A feed screw that positions in microns can't have play in its gears. Beside the driven gear, which is keyed to the screw, we want a loose one that springs press against the pinion's other flanks.
- Pinion: module 1, 20 teeth, 60 mm from the screw's axis. The keyed gear has 100 teeth.
- The loose gear turns on the keyed gear's hub, 31.96 mm across. A circlip groove begins 7 mm from that gear's face.
- Two compression springs, 6 mm across and 20 long as fitted, lie 33 mm either side of the axis, half sunk in each gear. Together they must give 1.4 N m.
- In the keyed gear each spring rests at one end and has 3 mm of free room at the other, which is the clockwise end as seen from the circlip.
- A 4 mm pin through both gears, 33 mm from the axis, a quarter turn from the springs and in line with a tooth, lines up the teeth for assembly.
- Grease, up to 120 rpm; 120 pieces a year.

This gear only carries what the springs give: 1.4 N m / 0.05 m = 28 N at the teeth. The keyed gear takes any more, so a plain disc 7 mm wide is enough, and it just fills the space up to the circlip. It is turned from C45 and hobbed with 100 teeth of module 1, to match its mate.

The 32 mm bore runs on the hub with 0.04 mm of play. There is no keyway, because the gear must be free to turn by the backlash.

Each spring pushes with 1.4 / (2 x 0.033) = 21 N. Its pocket is 6.2 mm wide, 3.1 deep and 23 long, and runs 3 mm past the end at which the keyed gear holds the spring. So each spring end bears on one gear only, and the spring drives the two apart. With both pockets alike, each spring end would press on both gears and turn neither.

A 4 mm hole takes the assembly pin.

The part in build123d (millimetres):

```python
"""Split gear. The loose half of the feed gear: two springs turn it against the pinion's other flanks with 1.4 N m, twice what the screw needs. It lies against the keyed gear's face, which is at z = 21."""

import math
from build123d import *

UP = Vector(0, 0, 1)
BOTH = (-1, 1)
CUT = Mode.SUBTRACT
ON_END = (Align.CENTER, Align.CENTER, Align.MIN)


def span(half, middle=0):
    return middle - half, middle + half


def rounded_outline(corners):
    """A face with corners of (u, v) or (u, v, radius)."""
    with BuildSketch(mode=Mode.PRIVATE) as outline:
        Polygon(*[c[:2] for c in corners], align=None)
        for radius in sorted({c[2] for c in corners if len(c) > 2 and c[2]}):
            rounded = [Vector(c[:2]) for c in corners if c[2:] == (radius,)]
            fillet([v for v in outline.vertices() if any((Vector(v) - p).length < 1e-4 for p in rounded)], radius)
    return outline.sketch


def prism(axis, corners, limits, mode=Mode.ADD):
    """An outline extruded along x (y, z), y (x, z) or z (x, y)."""
    low, high = sorted(limits)
    plane = {"x": Plane.YZ.offset(low), "y": Plane.XZ.offset(-high), "z": Plane.XY.offset(low)}[axis]
    add(extrude(plane * rounded_outline(corners), amount=high - low, dir=plane.z_dir, mode=Mode.PRIVATE), mode=mode)


def block(xs, ys, zs, r=0, along="z", mode=Mode.ADD):
    """A block between limits, its edges along one axis rounded by r."""
    us, vs, ws = {"x": (ys, zs, xs), "y": (xs, zs, ys), "z": (xs, ys, zs)}[along]
    prism(along, [(us[0], vs[0], r), (us[1], vs[0], r), (us[1], vs[1], r), (us[0], vs[1], r)], ws, mode)


def pocket(xs, ys, zs, r=0, along="z"):
    block(xs, ys, zs, r, along, CUT)


def boss(places, way, d, length, mode=Mode.ADD):
    with Locations(*[Plane(p, z_dir=way).location for p in places]):
        Cylinder(d / 2, length, align=ON_END, mode=mode)


def drill(places, way, d, depth):
    boss(places, way, d, depth, CUT)


def inset(limits, by):
    return limits[0] + by, limits[1] - by


def spur(module, teeth, zs, phase=0):
    """A spur gear's toothed disc: 20 degrees, backlash 0.05 module, with a tooth at the angle phase."""
    pitch_r = module * teeth / 2
    base_r, root_r, tip_r = pitch_r * math.cos(math.radians(20)), pitch_r - 1.25 * module, pitch_r + module
    start_r = max(base_r, root_r)

    def involute(r):
        angle = math.acos(min(base_r / r, 1))
        return math.tan(angle) - angle

    def flank(k, side, r):
        angle = math.radians(phase) + 2 * math.pi * k / teeth + side * ((math.pi / 2 - 0.05) / teeth + involute(pitch_r) - involute(r))
        return Vector(r * math.cos(angle), r * math.sin(angle), zs[0])

    edges = []
    for k in range(teeth):
        for side in BOTH:
            edges.append(Edge.make_three_point_arc(*(flank(k, side, r) for r in (start_r, pitch_r, tip_r))))
            if start_r > root_r:
                edges.append(Edge.make_line(flank(k, side, root_r), flank(k, side, start_r)))
        edges += [Edge.make_line(flank(k, -1, tip_r), flank(k, 1, tip_r)), Edge.make_line(flank(k, 1, root_r), flank(k + 1, -1, root_r))]
    extrude(Face(Wire(edges)), amount=zs[1] - zs[0], dir=UP)


FEED_MODULE = 1
FEED_TEETH = (20, 100)
GEAR_Z, SPLIT_Z, GEAR_HUB = (13, 21), (21, 28), (32, 33)
GEAR_SPRING, GEAR_SPRING_AT = (6, 20), 33  # diameter and fitted length; distance from the axis
SPRING_SLACK, GEAR_PIN_HOLE = 3, ((GEAR_SPRING_AT, 0), 4)  # a pocket's free end; a pin through both gears holds their teeth in line while they are slid into mesh
SPRING_POCKET = 3.1


def spring_rooms(sense):
    """Each (xs, y). The two gears' pockets run on past opposite ends of a spring, so each end bears on one gear only."""
    return [(span((GEAR_SPRING[1] + SPRING_SLACK) / 2, side * sense * SPRING_SLACK / 2), side * GEAR_SPRING_AT) for side in BOTH]


def spring_pockets(zs, sense):
    for xs, y in spring_rooms(sense):
        pocket(xs, span(GEAR_SPRING[0] / 2 + 0.1, y), zs)
        drill([(x, edge, zs[0]) for x in inset(xs, 1.5) for edge in span(GEAR_SPRING[0] / 2, y)], UP, 3.2, zs[1] - zs[0])
    drill([(*GEAR_PIN_HOLE[0], GEAR_Z[0])], UP, GEAR_PIN_HOLE[1], SPLIT_Z[1] - GEAR_Z[0])


with BuildPart() as gear:
    spur(FEED_MODULE, FEED_TEETH[1], SPLIT_Z)
    Hole(GEAR_HUB[0] / 2)
    spring_pockets((SPLIT_Z[0], SPLIT_Z[0] + SPRING_POCKET), -1)

result = gear.part
```
